Design the carrier that hangs a drone's battery between its two main beams. The pack weighs 9.7 kg and is 242 mm wide, 97 mm thick and 300 mm high. It is dropped in from above and stands on a 4 mm rubber pad, with its underside 192 mm below the beam tops. The pad, 234 × 86 mm, is glued to the carrier's floor and cut out over its drains and screw heads.

Datum: midway between the beams, at the pack's centre. The beams are 30 mm wide with inner faces at x = ±128. M5 bolts pass down through them at x = ±149, y = −35 and +3. A partition stands at y = −49 and a housing wall at y = +53.

Two pump brackets hang underneath, each with its pump about 0.4 kg, on M4 screws at x = −47 and +17, y = ±28. The brackets' feet lie flat under the floor, 80 mm wide, from x = −62 to −37 and from +2 to +27. Landings reach 2 g. Rain and wash water run in from above and must not stay. Build 2,000 a year.

Everything hangs from the beam tops, so the tray is one U-shaped strip with two lips, laser cut and bent from 2 mm 5052-H32. This alloy takes the 2 mm inside bends and resists wet spray.

- **Fit:** the walls stand 244 mm apart, 1 mm clear of the pack on each side. The floor lies 196 mm below the beam tops, which leaves room for the pad. The strip is 90 mm wide, shorter than the pack is thick, and clears the partition and the housing.
- **Strength:** at 2 g about 10.5 kg gives 103 N per side. Two 140 × 24 mm slots in each wall leave three 14 mm webs, 84 mm² in all, so the stress there is just over 1 MPa. The bends hang 5 mm inside the beams and see about 9 MPa. The slots save about 70 g.
- **Water:** what runs down the walls leaves at the strip's open ends. Two 60 × 36 mm windows in the floor, under the pad's cut-outs, drain what gets beneath the pack. A bracket's foot covers 20 mm of the window at x = −72, which leaves 40 × 36 mm open.

The lips reach the beams' outer faces and share the M5 bolts already there.

The part in OpenSCAD (millimetres):

```openscad
// Battery tray. The brief's datum lies at y = 165 here, and the beam tops at z = 17.

$fn = 96;
eps = 0.01;

SIDES = [1, -1];
// clearance holes
CLEAR_4 = 4.5;
CLEAR_5 = 5.5;
BEAM_X = 143;
BEAM_W = 30;
BEAM_H = 50;
FLOOR = -33;
BEAM_TOP = FLOOR + BEAM_H;
BOLT_X = 149;  // off centre, to leave a cable way in the beam
LEG_Y = 200;
LEG_BOLT = 32;
TRAY_BOLT_Y = 130;
BATTERY = [242, 97, 300];
BATTERY_Y = 165;
BATTERY_TOP = 125;
SHEET = 2;
BEND_R = 2;
TRAY_HALF = 122;
TRAY_W = 90;
TRAY_PAD = 4;
TRAY_FLOOR = BATTERY_TOP - BATTERY[2] - TRAY_PAD;
PUMP_X = 32;
PUMP_FOOT = 29;
BRACKET_BOLTS = [[14, BATTERY_Y - 28], [14, BATTERY_Y + 28]];
BRACKETS_X = [for (side = SIDES) side * PUMP_X - PUMP_FOOT];  // both pumps face the same way, inlet forward
TRAY_BOLTS = [for (at = BRACKETS_X, bolt = BRACKET_BOLTS) [at + bolt[0], bolt[1]]];

// A symmetric line from its right half.
function whole(half) =
    concat(half, [for (i = [len(half) - 1 : -1 : 0]) [-half[i][0], half[i][1]]]);

function heading(a, b) = atan2(b[1] - a[1], b[0] - a[0]);
function left(angle) = [-sin(angle), cos(angle)];

// Points around the bend at corner b, at a distance to the left of the middle line.
function bend(a, b, c, radius, distance) =
    let (
        start = heading(a, b),
        change = heading(b, c) - start,
        turn = atan2(sin(change), cos(change)),
        r = sign(turn) * radius,
        centre = b - radius * tan(abs(turn) / 2) * [cos(start), sin(start)] + r * left(start),
        steps = ceil($fn * abs(turn) / 360)
    )
    [for (i = [0 : steps]) centre + (distance - r) * left(start + turn * i / steps)];

// One face of the sheet, at a distance to the left of the middle line.
function sheet_face(corners, radius, distance) =
    let (n = len(corners) - 1)
    concat(
        [corners[0] + distance * left(heading(corners[0], corners[1]))],
        [for (i = [1 : n - 1])
            each bend(corners[i - 1], corners[i], corners[i + 1], radius, distance)],
        [corners[n] + distance * left(heading(corners[n - 1], corners[n]))]
    );

// Sheet bent along a middle line, extruded to both sides of the plane.
module bent_strip(corners, width, thick = SHEET, radius = BEND_R) {
    one = sheet_face(corners, radius + thick / 2, thick / 2);
    other = sheet_face(corners, radius + thick / 2, -thick / 2);
    rotate([90, 0, 0])
        linear_extrude(width, center = true)
            polygon(concat(one, [for (i = [len(other) - 1 : -1 : 0]) other[i]]));
}

module slot(length, width) {
    hull()
        for (side = SIDES)
            translate([0, side * (length - width) / 2])
                circle(d = width);
}

module rounded_rectangle(size, r) {
    offset(r = r)
        square([size[0] - 2 * r, size[1] - 2 * r], center = true);
}

// Hole through a level sheet whose underside is at z.
module sheet_hole(x, y, z, d) {
    translate([x, y, z - eps])
        cylinder(d = d, h = SHEET + 2 * eps);
}

TRAY_LINE = whole([
    [BEAM_X + BEAM_W / 2, BEAM_TOP + SHEET / 2],
    [TRAY_HALF + SHEET / 2, BEAM_TOP + SHEET / 2],
    [TRAY_HALF + SHEET / 2, TRAY_FLOOR - SHEET / 2]
]);
TRAY_WINDOW = [140, 24];
TRAY_WINDOW_Z = -100;
TRAY_WINDOW_Y = 19;
TRAY_DRAIN = [60, 36];
TRAY_DRAIN_X = 72;

module tray() {
    difference() {
        translate([0, BATTERY_Y, 0])
            bent_strip(TRAY_LINE, TRAY_W);

        rotate([90, 0, 90])
            linear_extrude(2 * BEAM_X, center = true)
                for (side = SIDES)
                    translate([BATTERY_Y + side * TRAY_WINDOW_Y, TRAY_WINDOW_Z])
                        slot(TRAY_WINDOW[0], TRAY_WINDOW[1]);

        for (side = SIDES)
            translate([side * TRAY_DRAIN_X, BATTERY_Y, TRAY_FLOOR - SHEET - eps])
                linear_extrude(SHEET + 2 * eps)
                    rounded_rectangle(TRAY_DRAIN, 8);

        for (side = SIDES, y = [TRAY_BOLT_Y, LEG_Y - LEG_BOLT])
            sheet_hole(side * BOLT_X, y, BEAM_TOP, CLEAR_5);

        for (bolt = TRAY_BOLTS)
            sheet_hole(bolt[0], bolt[1], TRAY_FLOOR - SHEET, CLEAR_4);
    }
}

tray();
```
